- Clamps the outer ring of a servo motor's front bearing, so that the shaft can't be pushed inward.
- Datum: the bearing's rear face. The outer ring is 72 mm across with 0.6 mm chamfers; the inner ring, 46.8 mm across, turns.
- The housing has an M75 x 1 internal thread from 1.5 to 8 mm behind the datum.
- It is fitted from behind, through a stator bore of 78 mm, and tightened from there with a long tool.
- A shaft collar of 44 mm turns inside it. Winding parts begin 9 mm behind the datum.
- Load: 300 N along the axis; about 100 °C. 10,000 a year.

A circlip would leave some end play, which a 300 N push would take up at every reversal. A threaded ring closes it while the motor is cold. At 100 °C the aluminium housing has grown about 0.015 mm more than the steel bearing and ring over the 18.5 mm between the bearing's front shoulder and the first thread, so up to that much play returns and the clamp slackens.

At 75 mm across, the ring passes the 78 mm stator bore with 1.5 mm to spare on each side. It is 8 mm long: it fills the housing's 6.5 mm of thread and stays 1 mm short of the winding. The 62 mm bore clears the turning inner ring and collar, yet leaves a band about 4.4 mm wide on the outer ring.

There is no room for a hexagon, so four 3 mm holes on a 68 mm circle take a pin spanner through the stator. They leave metal towards both bore and thread.

S355 tube is ample for this load and wastes little in turning. Face and thread are cut in one chucking, so the ring presses squarely. A 1 mm chamfer leads the fine thread in, out of the fitter's sight.

Once the clamp slackens, friction on the face no longer holds the ring, and a single turn back would give the bearing 1 mm of end play. So its M75 x 1 thread has a polyamide locking patch (DIN 267-28), which the program notes but doesn't draw.

The part in CadQuery (millimetres):

```python
"""Bearing nut. M75 x 1, for a pin spanner; it bears on the outer ring at z = 0."""

import cadquery as cq

NUT_D, NUT_PITCH, NUT_BORE, NUT_H = 75, 1, 62, 8  # a threaded ring clamps the front bearing; it passes the stator's bore; its thread has a locking patch (DIN 267-28)
SPANNER_CIRCLE, SPANNER_HOLE, SPANNER_HOLES = 68, 3, 4

result = (
    cq.Workplane("XY")
    .circle(NUT_D / 2)
    .extrude(NUT_H)
    .faces("<Z")
    .edges()
    .chamfer(NUT_PITCH)
    .faces(">Z")
    .workplane()
    .hole(NUT_BORE)
    .polarArray(SPANNER_CIRCLE / 2, 0, 360, SPANNER_HOLES)
    .hole(SPANNER_HOLE)
)
```
